The control pendant of a press hangs on a jointed arm, and this is the first, fixed length of it. It runs level from a bought wall flange to a bought knuckle joint. Both fittings clamp a 60 mm square tube with R8 corners.

From the wall face, the flange's socket begins at 50 mm and ends at 100. The knuckle's pin is at 922, and the floor of its socket lies 60 mm short of the pin. An 8 mm cable runs inside. On its way, 695 mm off the wall, the tube passes through a 64 mm square opening in the press's fixed sheet-metal hood, which leaves 2 mm all round.

The pendant and swinging arm weigh about 20 kg, and somebody may lean on them with 250 N. Count all of that as acting up to 700 mm straight out beyond the pin, or up to 830 mm to one side of it. We build 60 a year.

With both sockets fixed, the length follows: 922 − 50 − 60 = 812 mm, seated at both ends. What remains is the wall and the metal.

The worst section is at the flange's mouth, 100 mm off the wall. With 450 N acting 1,522 mm further out, the moment is 685 N m. A 4 mm wall gives a section modulus of 14,500 mm³, so the stress is 47 MPa. With the load to one side, twisting adds 374,000/(2 × 56² × 4) = 15 MPa. Aluminium 6063-T6 carries both easily.

It bends too far for the hood's 64 mm opening, though. There, 595 mm beyond the flange's mouth, and with a second moment of area of 435,000 mm⁴, the load straight out lowers the tube by 450 × 595² × (3 × 1,522 − 595)/(6 × 69,000 × 435,000) = 3.5 mm, and the gap is 2 mm. In that opening it comes down on the sheet's edge when somebody leans on the pendant. The hood's designer is therefore asked to make the opening 72 mm square, on the same centre, before the hood is cut. That leaves 6 mm all round, and 6 − 3.5 = 2.5 mm under the loaded tube, which stays 60 mm square to suit its two fittings.

That alloy is sold as extruded square tube with rounded corners, so the part is just sawn to length and powder-coated, with no holes to drill because the fittings clamp it. The 52 mm opening inside leaves plenty of room to pull the cable through with its plug.

CAD program (FreeCAD, mm):

```python
"""Wall tube, along x from its end in the wall flange: x = 0 lies 50 mm off the wall face, and x runs out toward the knuckle."""

import FreeCAD as App
import Part
from FreeCAD import Vector

FRAME_X = 1325
FRAME_T = 50
HOOK_PLATE_T = 20
ARM_TUBE = 60
ARM_TUBE_WALL = 4
SOCKET_L = (40, 62)
ARM_OUT_X = -2292
ARM_FACE = -FRAME_X - FRAME_T / 2 - HOOK_PLATE_T


def square(size, radius, length):
    """A square bar along x, centred on the axis, with its long edges rounded."""
    bar = Part.makeBox(length, size, size, Vector(0, -size / 2, -size / 2))
    return bar.makeFillet(radius, [e for e in bar.Edges if e.BoundBox.XLength > length / 2])


gaps = (50, SOCKET_L[1] - 2)  # how far the tube stops short of its two nodes
length = ARM_FACE - ARM_OUT_X - sum(gaps)

tube_out = square(ARM_TUBE, 8, length)
tube_in = square(ARM_TUBE - 2 * ARM_TUBE_WALL, 4, length)

result = tube_out.cut(tube_in)
Part.show(result)
```
